Design the removable piece that holds a servo motor's shaft seal and backs the spring of its front bearing. Depths are from the floor of the recess in the motor's front shield. The shield offers a 70 mm counterbore 5 mm deep, an M56 x 1.5 thread behind it down to 13 mm, a 56.5 mm relief down to 16 mm, and then a 52 mm bore. In that bore a bearing's outer ring starts at 18.5 mm, pressed by a wave spring of 43.4 to 51 mm diameter that works at a height of 2.5 mm. The shaft is 24 mm and turns at 3000 rpm in a 24 x 40 x 7 lip seal. An outer flinger seal, 44 mm across, turns with the shaft and rubs on this piece's front face. Coolant reaches that face, and dealers must be able to change the seal from the front. 3,000 are needed a year.

Every working surface is round and concentric, so the carrier is turned from 6061-T6. Thread, shoulder, O-ring groove and seal seat are cut in one chucking, which keeps the seal true to its thread.

The piece is 16 mm long. Its end therefore stops 2.5 mm short of the bearing, the spring's working height. The end face of the nose runs from 41 to 51.6 mm diameter, so it backs the spring over its full width.

The 5 mm flange seats on the bottom of the counterbore and stops the thread at the right depth. A 1.5 mm O-ring round its rim, squeezed to 1.15 mm, keeps coolant out of the thread.

The lip seal is pressed in from behind against a 2 mm lip with a 26 mm hole, which clears the shaft by 1 mm. Two blind 3.5 mm holes on a 56 mm circle take a pin spanner. They lie outside the flinger's track, so its face stays unbroken.

The model, in build123d:

```python
"""Seal carrier."""

import math
from build123d import *

LEAD_IN = 0.5
CARRIER_D, CARRIER_T = 70, 5
PIN_HOLE_CIRCLE = 56
PIN_HOLE_D = 3.5
PIN_HOLE_DEPTH = 2.5
CARRIER_THREAD = 56
CARRIER_THREAD_L = 10
CARRIER_RELIEF = 3
CARRIER_L, CARRIER_LIP, CARRIER_NOSE_D = 16, 2, 51.6
THIN_GROOVE_W = 2
THIN_GROOVE_DEPTH = 1.15
SEAL = (24, 40, 7)  # DIN 3760


def tan(degrees):
    return math.tan(math.radians(degrees))


def half_section(points):
    """Half section of a round piece, from (diameter, z)."""
    with BuildSketch(Plane.XZ) as sketch:
        with BuildLine():
            Polyline([(d / 2, z) for d, z in points], close=True)
        make_face()
    return sketch.sketch


def blind_hole(d, depth, size=None, thread_l=0):
    """A drilled hole down from z = 0, with its point; tapped to a size over thread_l."""
    mouth = [(size, 0), (size, -thread_l), (d, -thread_l)] if size else [(d, 0)]
    with BuildPart(mode=Mode.PRIVATE) as hole:
        revolve(half_section([(0, 0), *mouth, (d, -depth), (0, -depth - d / 2 / tan(70))]), Axis.Z)
    return hole.part


def carrier_outline():
    """(diameter, z) from the carrier's face: flange with O-ring groove, thread and nose."""
    d, root = CARRIER_D - 0.1, CARRIER_D - 2 * THIN_GROOVE_DEPTH
    near, far = -(CARRIER_T - THIN_GROOVE_W) / 2, -(CARRIER_T + THIN_GROOVE_W) / 2
    neck, end = CARRIER_THREAD - 2.3, -CARRIER_T - CARRIER_THREAD_L
    return [(d - LEAD_IN, 0), (d, -LEAD_IN / 2), (d, near), (root, near), (root, far), (d, far), (d, LEAD_IN - CARRIER_T), (d - 2 * LEAD_IN, -CARRIER_T),
            (neck, -CARRIER_T), (neck, -CARRIER_T - CARRIER_RELIEF), (CARRIER_THREAD, -CARRIER_T - CARRIER_RELIEF),
            (CARRIER_THREAD, end + 1), (CARRIER_THREAD - 2, end), (CARRIER_NOSE_D, end), (CARRIER_NOSE_D, -CARRIER_L)]


def carrier_bore():
    """(diameter, z) from the rear: the lip seal's seat and the hole round the shaft."""
    return [(SEAL[1] + 2 * LEAD_IN, -CARRIER_L), (SEAL[1], 3 * LEAD_IN - CARRIER_L), (SEAL[1], -CARRIER_LIP), (SEAL[0] + 2, -CARRIER_LIP), (SEAL[0] + 2, 0)]


with BuildPart() as carrier:
    revolve(half_section(carrier_outline() + carrier_bore()), Axis.Z)
    with PolarLocations(PIN_HOLE_CIRCLE / 2, 2):
        add(blind_hole(PIN_HOLE_D, PIN_HOLE_DEPTH), mode=Mode.SUBTRACT)

result = carrier.part
```
